This piece joins a steered drive wheel's fork to its steering bearing. Datum: the steering axis, at the piece's upper face.

- Above: a ring gear with a 156 mm bore sits on the face and must be centred. Twelve M8 screws come down through it on a 187 mm circle.
- Below: an upright steel leg, 200 mm wide, is welded on between 62 and 82 mm from the axis. The tyre's top is 22 mm below the datum.
- A 13 mm cable rises beside the leg, through a 22 mm notch, and on up the hollow axis, which is 90 mm wide at the bearing. On half of the units the leg stands on the opposite side.
- Steering runs 95 degrees each way from its middle, where the leg stands parallel to the vehicle's length. Two 25 mm pegs hang at a radius of 145 mm, 111 degrees to either side of straight back, and end 13 mm below the datum. This piece must meet them just past the range.

The wheel carries up to 13 kN. Volume: 120 a year.

Between gear and tyre there are 22 mm. A thickness of 17 leaves 5 mm over the tyre and enough depth for the M8 threads. I cut a 260 mm disc from 20 mm S355, weld on the leg, and only then face the top. Welding pulls the plate out of flat, and the bearing needs a true seat.

The same cut leaves a spigot 3 mm high and 155.94 mm across, which centres the gear. The disc's edge passes the pegs with 2.5 mm to spare. A tab 30 mm wide reaches out to 158 mm and touches a peg at 100 degrees, 5 past the range.

The middle is open 90 mm wide, with a 22 mm slot running out to 73 mm on both sides. The cable therefore passes wherever the leg stands. Four 7 mm holes hold the piece on the mill.

The model, in OpenSCAD:

```openscad
// Fork top. The leg is welded on toward -y, or toward +y on half of the units; the tab points along +x, straight back at mid-steering.

$fn = 360;
eps = 0.01;

function polar(radius, angle) = [radius * cos(angle), radius * sin(angle)];

function ring(d, count, start = 0) =
    [for (k = [0 : count - 1]) polar(d / 2, start + 360 * k / count)];

FORK_TOP_T = 17;
FORK_TOP_D = 260;
SPIGOT_H = 3;
FORK_TOP_HOLES = ring(122, 4, 45);
CABLE_WAY = 22;
SLEW = [90, 210, 25];  // crossed roller ring RU148
SLEW_OUTER = ring(187, 12, 15);
STEER_TAB = [158, 30];
GEAR_BORE = 156;
SPIGOT_D = GEAR_BORE - 0.06;

module span(x0, x1, y0, y1, r) {
    offset(r = r) offset(delta = -r)
        translate([x0, y0]) square([x1 - x0, y1 - y0]);
}

module circles(points, d) {
    for (p = points) translate(p) circle(d = d);
}

// Revolves [diameter, z] points about z.
module turned(profile) {
    rotate_extrude() polygon([for (p = profile) [p[0] / 2, p[1]]]);
}

difference() {
    union() {
        translate([0, 0, -FORK_TOP_T])
            linear_extrude(FORK_TOP_T)
                difference() {
                    union() {
                        circle(d = FORK_TOP_D);
                        span(0, STEER_TAB[0], -STEER_TAB[1] / 2, STEER_TAB[1] / 2, 3);
                    }
                    circles(SLEW_OUTER, 8);
                }
        turned([
            [0, -eps],
            [SPIGOT_D, -eps],
            [SPIGOT_D, SPIGOT_H - 0.5],
            [SPIGOT_D - 1, SPIGOT_H],
            [0, SPIGOT_H]
        ]);
    }
    translate([0, 0, -FORK_TOP_T - eps])
        linear_extrude(FORK_TOP_T + SPIGOT_H + 2 * eps) {
            circle(d = SLEW[0]);
            span(-CABLE_WAY / 2, CABLE_WAY / 2, 5 - GEAR_BORE / 2, GEAR_BORE / 2 - 5, 5);
            circles(FORK_TOP_HOLES, 7);  // they hold it on the mill
        }
}
```
